- Keeps fingers, tools and loose leads off the live metal at the back of a three-cell battery (12.6 V at most).
- Measured from the middle cell's axis: the cells are 18.6 mm across, with axes 19.1 mm apart in a level row.
- Flat metal strips, 0.2 mm thick, lie on the cell ends. Two tabs, 3 mm wide, rise from them at 9.55 mm to one side and 17.5 mm to the other, and fold forward over a circuit board whose top is 11.8 mm above the axes. The board is 44 mm wide.
- The strip with the 17.5 mm tab joins the middle cell to the outer one on that side by a fuse link, 0.8 mm wide and 6.6 mm long, midway between the two and 7 mm below their axes. It melts if the strips at the front of the battery are shorted.
- A cover's skirt hangs 1 mm behind the strips, down to 10.8 mm above the axes.
- No load but a touch. Indoors, 50 a year.

With 1 mm between strips and skirt, a moulded or printed cap would be tight. Self-adhesive fibre card, 0.5 mm thick, insulates 12.6 V easily, leaves 0.5 mm free and sticks straight onto the strips.

It is cut by laser in one outline. A round-ended slot shape, 56.8 mm long and 18.6 mm high, follows the three cell ends, so no bare metal shows beside the strips and nothing sticks out past the cells. A rectangle as wide as the board rises from it and covers both tabs.

The top edge stops at 11.6 mm, 0.2 mm below the board's top, so it stays clear of the folded tabs. It still reaches 0.8 mm up inside the skirt, which closes the line of sight from behind.

As drawn, the card has one hazard: its glue and fibre lie right on the fuse link, which melts at about 1000 °C, while the fibre chars below 300 °C. Before the card is stuck on, a piece of mica, 0.1 mm thick, 12 mm long and 4 mm high, must be put on its sticky face where it covers the link.

CAD program (FreeCAD, mm):

```python
"""End card. It covers all the bare metal behind the cells, up to the protection board."""

import math

import FreeCAD as App
import Part
from FreeCAD import Vector

FIT = 0.2  # from the card's top edge up to the level of the board's top
END_H = 7
BOTTOM_Z = 6.5
FOOT_POST = 18
TRAY_T = 3
TRAY_1_Z = BOTTOM_Z + END_H + FOOT_POST
CELL_D = 18.6
CARD_T = 0.5  # insulating fibre card
CELL_PITCH = CELL_D + CARD_T
PAD_T = 2
PAD_GIVE = 0.5
CELL_Z = TRAY_1_Z + TRAY_T + PAD_T - PAD_GIVE + CELL_D / 2
GUARD_X = 44
GUARD_T = 1
GUARD_Z = CELL_Z + CELL_D / 2 + PAD_T - PAD_GIVE
GUARD_TOP = GUARD_Z + GUARD_T
TAB_RISE = GUARD_TOP - CELL_Z  # the tabs lie on the board, and are soldered once the strips are welded

r = CELL_D / 2
x = GUARD_X / 2
top = TAB_RISE - FIT
shoulder = math.sqrt(r**2 - (x - CELL_PITCH) ** 2)  # where the upper part's sides meet the round ends

bottom_left = Vector(-CELL_PITCH, -r, 0)
bottom_right = Vector(CELL_PITCH, -r, 0)
shoulder_right = Vector(x, shoulder, 0)
top_right = Vector(x, top, 0)
top_left = Vector(-x, top, 0)
shoulder_left = Vector(-x, shoulder, 0)

outline = Part.Wire([
    Part.LineSegment(bottom_left, bottom_right).toShape(),
    Part.Arc(bottom_right, Vector(CELL_PITCH + r, 0, 0), shoulder_right).toShape(),
    Part.LineSegment(shoulder_right, top_right).toShape(),
    Part.LineSegment(top_right, top_left).toShape(),
    Part.LineSegment(top_left, shoulder_left).toShape(),
    Part.Arc(shoulder_left, Vector(-CELL_PITCH - r, 0, 0), bottom_left).toShape(),
])
card = Part.Face(outline).extrude(Vector(0, 0, CARD_T))

result = card
Part.show(result)
```
